- Job: lead a battery module down into its bay and keep it from shifting. Two modules stack there, each 116 mm high and 9 kg.
- Datum: the seated module's side face is x = 0, with x outward, and the bay floor is z = 0.
- The module needs 0.5 mm of play at its seat.
- The bay's top frame has its underside at z = 257.2. The edge of its opening is at x = 6.0.
- On two sides of the bay a cable tray passes behind at x = 6.0, from z = 104 to 124.
- Floor and frame are 5052 aluminium sheet, 4.76 thick.
- Load: a hard stop at 0.8 g pushes 18 kg against two guides, 71 N on each.
- Dry, inside a closed tub.
- Nine in each robot, 1,350 a year.

The module arrives from above, held by hand, so the guide has to catch it wide and let it go narrow. I make it a strip with two slight bends. Its face starts at x = 6.0, flush with the frame's opening, so there is no ledge to catch on. Between z = 227 and 195 it slopes in by 5.5 mm, and below that it runs straight at x = 0.5.

It is 5052 sheet like the floor and frame, so it can be welded to both. The strip is 20 wide and 4.76 thick, which leaves 0.7 mm to the cable tray. If the whole 71 N acted at mid-height on a strip merely resting at its ends, the stress would be 71 × 257 / 4 / 75.5 = 60 MPa. That is well under the sheet's yield of about 190. Laser cutting and two bends need no tooling.

CAD program (FreeCAD, mm):

```python
"""Battery guide. Here x = 0 is its straight face, 0.5 outside the seated module's side, and z runs up from the ground, with the bay floor at 104.76."""

import math

import FreeCAD as App
import Part
from FreeCAD import Vector

THICK = 4.76  # sheet gauge
BEND_R = 6  # inside radius
FLOOR_Z, WALL_TOP = 100, 362
FLOOR_TOP = FLOOR_Z + THICK
GUIDE_W = 20
GUIDE_FLARE = 5.5
GUIDE_SLOPE = (300, 332)


def fillet_corners(shape, corners, radius):
    """Round the edges that run across the guide's width at these corners."""
    middles = [p + Vector(0, GUIDE_W / 2, 0) for p in corners]
    edges = [e for e in shape.Edges if any(e.CenterOfMass.distanceToPoint(m) < 0.01 for m in middles)]
    return shape.makeFillet(radius, edges)


def make_battery_guide():
    # Section of a bent sheet: the corners of one face, with the metal on its left
    y = -GUIDE_W / 2
    near = [
        Vector(GUIDE_FLARE, y, WALL_TOP),
        Vector(GUIDE_FLARE, y, GUIDE_SLOPE[1]),
        Vector(0, y, GUIDE_SLOPE[0]),
        Vector(0, y, FLOOR_TOP),
    ]
    angle = math.atan2(GUIDE_FLARE, GUIDE_SLOPE[1] - GUIDE_SLOPE[0])
    across = Vector(THICK, 0, 0)
    mitre = Vector(THICK, 0, -THICK * math.tan(angle / 2))
    far = [near[0] + across, near[1] + mitre, near[2] + mitre, near[3] + across]

    section = Part.Face(Part.makePolygon(near + far[::-1] + near[:1]))
    guide = section.extrude(Vector(0, GUIDE_W, 0))
    guide = fillet_corners(guide, [near[1], far[2]], BEND_R)
    return fillet_corners(guide, [far[1], near[2]], BEND_R + THICK)


result = make_battery_guide()
Part.show(result)
```
